- Shows two inductive sensors where a gripper jaw stands.
- Datum: the jaw's finger face and top. The jaw is 13 mm thick; the body starts at 15.5 when shut, with its top level with the jaw's.
- Two M2.5 button screws at 3.25 and 9.75 hold the part. A mounting plane lies 2.9 mm to one side of their line and must not be crossed.
- Sensors look across the travel, 5.5 mm above the top. One must see metal at 66 when the jaw is shut, the other at 49.7 when it is open.
- The part moves 12.7 mm over the body without touching it.
- It stands exposed and will get knocked. 500 a year.

The two sensing points, 49.7 and 66 mm, set the flag. It runs from 49 to 66 mm and stands 8 mm high, 2.5 mm past the sensors' axes. Inductive sensors see steel best.

The rest is a strip 5 mm wide, which stays 0.4 mm inside the mounting plane. Its foot is 3 mm thick and lies on the jaw. Just before the body begins, the underside rises 0.8 mm, so the strip passes over without rubbing. A slot 2.9 mm wide takes both screws and lets the flag be set along the travel.

A long thin strip will be hit, so I use quenched and tempered 42CrMo4, which springs back where mild steel would stay bent. The side view is laser-cut from plate in one pass, flag and step included, so nothing needs bending. The slot is milled afterwards, and the part is blackened.

The model, in OpenSCAD:

```openscad
// Sensor target. A strip that clears the body, with a flag for the sensors and a slot to set it by.

$fn = 96;
eps = 0.01;

target_length = 66;
target_width = 5;
target_thick = 3;
target_lift = 0.8;
target_foot = 14.4;  // full thickness to the end of the slot
flag_length = 17;
flag_height = 8;
target_slot_from = 3;
target_slot_to = 13;
target_slot_width = 2.9;
target_outline = [
    [0, 0],
    [target_foot, 0],
    [target_foot + target_lift, target_lift],
    [target_length, target_lift],
    [target_length, flag_height],
    [target_length - flag_length, flag_height],
    [target_length - flag_length, target_thick],
    [0, target_thick]
];

module slot() {
    hull()
        for (x = [target_slot_from, target_slot_to])
            translate([x, 0, -eps])
                cylinder(d = target_slot_width, h = target_thick + 2 * eps);
}

module target() {
    difference() {
        rotate([90, 0, 0])
            linear_extrude(target_width, center = true)
                polygon(target_outline);
        slot();
    }
}

target();
```
